- The last link of a robot arm: it joins the sixth joint to the tool flange and houses a small round board. 500 a year.
- Datum: the mouth on the joint's side.
- Joint: spigot 71.9 mm, 8.5 long, with six radial M3 threads at 4.25 (30°, 90° and so on) and a 3 mm pin at 0° that stands out to 38.6 mm radius. A rubber ring seats on 78.4 mm over the same length.
- Tool flange: meets this part at 35, with a 64.96 mm pilot 1.5 deep, six M3 screws on a 71 mm circle from 30°, and a 3 mm dowel at 15°.
- Board: 62 mm across, with six lamps facing outward at 0°, 60° and so on, at height 32.2.
- Light ring: 81 mm outside, 77.2 inside, 30.6 to 34.9. It lies in 0.1 mm of clear silicone, which seals it to this part and to the tool flange.
- An M8 socket at 120° and an M10 button at 240°, both sealed on 13 mm flats.
- Torque up to 54 N m; IP54.

A ring with stepped ends is lathe work, so I turn it from thick 6061 tube, 81 mm outside and 35 long, and anodise it.

The bore is 65 mm. It passes the 62 mm board and guides the tool flange's pilot. At the tool end the outside steps down to 76.96 mm for the light ring. The M3 threads sit in the middle of what remains, with about 1.5 mm of metal on each side.

Six 3 mm windows run from the bore to the light ring, halfway between those threads, so that light and screws don't meet.

The joint's end is a 72 mm socket with six countersunk holes and a slot for the pin. The screw heads lie under the rubber ring.

Socket and button need flat seats on a round wall. Spot faces 0.6 mm deep do it, since a 13 mm circle on this curve needs 0.53. That leaves 7.4 mm of wall, enough for both threads.

CAD program (CadQuery, mm):

```python
"""Flange body."""

import math
import cadquery as cq

FIT = 0.02
LEAD_IN = 0.5
R = 40.5
BAND, GROOVE = 8.5, 39.2
SOCKET = 36
NECK_M, NECK_SCREWS = 3, 6
PIN = 3
LIGHT_Z = 30.5
PLATE_Z = 35
LIGHT_BORE = 38.5
BODY_BORE = 32.5
EDGE = 0.3
FLANGE_PCR = 35.5
LAMPS = 6
PORT_Z, SOCKET_ANGLE, BUTTON_ANGLE = 18.5, 120, 240
PORT_R, PORT_FACE = 39.9, 13  # spot faces for their seals
PORTS = (SOCKET_ANGLE, 8), (BUTTON_ANGLE, 10)  # M8 x 1 and M10 x 1
FLANGE_DOWEL, FLANGE_DOWEL_L, FLANGE_DOWEL_IN, FLANGE_DOWEL_ANGLE = 3, 8, 2.5, 15
M3_PITCH, M3_CLEARANCE = 0.5, 3.4
SUNK_HEAD, SUNK_UNDER = 2.24, 0.2  # ISO 10642 head in diameters; how far it lies under a round face
LAMP_Z, LAMP_D = LIGHT_Z + 1.7, 3


def sin(degrees):
    return math.sin(math.radians(degrees))


def cos(degrees):
    return math.cos(math.radians(degrees))


def polar(r, angles):
    return [(r * cos(a), r * sin(a)) for a in angles]


def spaced(count):
    """Even angles that straddle the x axis."""
    return [(k + 0.5) * 360 / count for k in range(count)]


LAMP_ANGLES = [a - 30 for a in spaced(LAMPS)]


def radial(r, angle, z):
    """A workplane on a round face, with its normal pointing outward."""
    return cq.Workplane(
        cq.Plane(
            origin=(r * cos(angle), r * sin(angle), z),
            xDir=(-sin(angle), cos(angle), 0),
            normal=(cos(angle), sin(angle), 0),
        )
    )


def countersunk(m, depth, under, over):
    """A cutter for ISO 10642 along x, its head `under` below the groove's face; the cone runs on `over` above it."""
    top, hole = SUNK_HEAD * m / 2 + under + over, M3_CLEARANCE / 2
    return (
        cq.Workplane("XZ", origin=(GROOVE, 0, BAND / 2))
        .polyline([(over, 0), (over, top), (hole - top + over, hole), (-depth, hole), (-depth, 0)])
        .close()
        .revolve(360, (0, 0, 0), (1, 0, 0))
    )


body = (
    cq.Workplane("XZ")
    .polyline([
        (SOCKET, LEAD_IN),
        (SOCKET + LEAD_IN, 0),
        (GROOVE, 0),
        (GROOVE, BAND),
        (R, BAND),
        (R, LIGHT_Z),
        (LIGHT_BORE - FIT, LIGHT_Z),
        (LIGHT_BORE - FIT, PLATE_Z - EDGE),
        (LIGHT_BORE - FIT - EDGE, PLATE_Z),
        (BODY_BORE + EDGE, PLATE_Z),
        (BODY_BORE, PLATE_Z - EDGE),
        (BODY_BORE, BAND),
        (SOCKET, BAND),
    ])
    .close()
    .revolve(360, (0, 0, 0), (0, 1, 0))
)

# screws and pin of the neck's spigot
wall = GROOVE - SOCKET + 1
screw = countersunk(NECK_M, wall, SUNK_UNDER, 1)
for angle in spaced(NECK_SCREWS):
    body = body.cut(screw.rotate((0, 0, 0), (0, 0, 1), angle))
slot_depth = (BAND + PIN) / 2 + 0.3
body = body.cut(  # takes the spigot's pin
    cq.Workplane("XY", origin=(GROOVE, 0, -1))
    .rect(2 * wall, PIN + FIT)
    .extrude(slot_depth + 1)
)

# blind threads, with the tap drill's run-out
top = cq.Workplane("XY", origin=(0, 0, PLATE_Z))
places = polar(FLANGE_PCR, spaced(LAMPS))
body = body.cut(top.pushPoints(places).circle(3 / 2).extrude(-7))
body = body.cut(top.pushPoints(places).circle((3 - M3_PITCH) / 2).extrude(-(7 + 3 * M3_PITCH)))

# clocks the tool flange, whose own dowel hole marks the zero of J6
body = body.cut(
    top.pushPoints(polar(FLANGE_PCR, [FLANGE_DOWEL_ANGLE]))
    .circle(FLANGE_DOWEL / 2)
    .extrude(-(FLANGE_DOWEL_L - FLANGE_DOWEL_IN))
)

for angle in LAMP_ANGLES:  # windows to the light ring
    body = body.cut(radial(LIGHT_BORE, angle, LAMP_Z).circle(LAMP_D / 2).extrude(-8))

for angle, m in PORTS:
    body = body.cut(radial(PORT_R, angle, PORT_Z).circle(PORT_FACE / 2).extrude(2))
    body = body.cut(radial(PORT_R, angle, PORT_Z).circle(m / 2).extrude(-10))

result = body
```
